A drone's searchlight has a plastic housing whose open front is 130 × 160 mm, with 18 mm corner radii and a 1.6 mm wall. The front closure holds a round bezel with glass and reflector, about 90 g together: the bezel's spigot is 111.7 mm in diameter and 3 mm long, and its seat must lie 12 mm ahead of the housing's rim for the reflector to fit. It sits outdoors in rain and sees 2 g on landing; plan for 200 a year.

Distance to the bezel's seat fixes the depth at 12 mm. The lid is a shallow pan with the housing's outline, sides that lean in by 1° and a 6 mm bevel at the front. A 112 mm hole takes the bezel's spigot.

Behind the rim a lip reaches 3 mm into the housing, with 0.3 mm of play all round, so the lid centres itself for bonding and rain meets a step instead of a straight gap. Walls and front are 1.2 mm thick; the load at 2 g is under 2 N. Inside, the pan is wider than the lip, which makes an undercut. A mould would need moving cores for it, while nylon powder printing forms it freely, and without tooling at this volume.

CAD program (build123d, mm):

```python
"""Searchlight lid. Its lip reaches into the housing."""

from collections import namedtuple
from build123d import *

BOND = 0.1
PRINT_WALL = 1.2
BOX_L = 330
BOX_H = 205
BOX_R = 22
BOX_WALL = 1.6
BOX_DRAFT = 1
LIGHT_W = 130
LIGHT_H = 160
LIGHT_D = 112
LIGHT_R = 18
LIGHT_EDGE = 6
LID_L = 12
LOW = (Align.CENTER, Align.CENTER, Align.MIN)
PITCHES = {3: 0.5, 4: 0.7, 5: 0.8}
Bore = namedtuple("Bore", "at along d depth tap sink", defaults=(None, 0))  # tap: "through" or "blind"
DOWN = (0, 0, -1)


def aim(point, direction):
    """The place whose z axis points that way."""
    return Plane(point, z_dir=direction).location


def drill(bores):
    """Holes in the part that is being built. A blind thread's tap drill goes three pitches deeper."""
    for bore in bores:
        with Locations(aim(bore.at, bore.along)):
            Cylinder(bore.d / 2, bore.depth, align=LOW, mode=Mode.SUBTRACT)
            if bore.tap == "blind":
                Cylinder((bore.d - PITCHES[bore.d]) / 2, bore.depth + 3 * PITCHES[bore.d], align=LOW, mode=Mode.SUBTRACT)
            if bore.sink:
                Cone(bore.sink / 2, bore.d / 2, (bore.sink - bore.d) / 2, align=LOW, mode=Mode.SUBTRACT)


def pan(depth, edge, inset=0, wall=0, size=(BOX_L, BOX_H), corner=BOX_R, bevel=False, rounded=0):
    """A drafted, rounded solid on z = 0; with a wall, the room inside it. rounded: the radius on both edges of a bevel."""
    with BuildPart() as part:
        with BuildSketch():
            RectangleRounded(*[side - 2 * (inset + wall) for side in size], corner - inset - wall)
        extrude(amount=depth - wall, taper=BOX_DRAFT)
        if bevel:
            chamfer(part.edges().group_by(Axis.Z)[-1], edge - 0.6 * wall)
            if rounded:
                levels = part.edges().group_by(Axis.Z)
                fillet(levels[-1] + levels[-3], rounded)
        else:
            fillet(part.edges().group_by(Axis.Z)[-1], edge - wall)
    return part.part


def light_pan(depth, wall=0, rounded=0):
    return pan(depth, LIGHT_EDGE, wall=wall, size=(LIGHT_W, LIGHT_H), corner=LIGHT_R, bevel=True, rounded=rounded)


lip = BOX_WALL + 3 * BOND
with BuildPart() as lid:
    add(light_pan(LID_L))
    for inset, top, mode in ((lip, 0, Mode.ADD), (lip + PRINT_WALL, 1.5, Mode.SUBTRACT)):
        with BuildSketch(Plane.XY.offset(-3)):
            RectangleRounded(LIGHT_W - 2 * inset, LIGHT_H - 2 * inset, LIGHT_R - inset)
        extrude(amount=top + 3, mode=mode)
    add(Pos(0, 0, 1.5) * light_pan(LID_L - 1.5, PRINT_WALL), mode=Mode.SUBTRACT)
    drill([Bore((0, 0, LID_L), DOWN, LIGHT_D, 2)])

result = lid.part
```
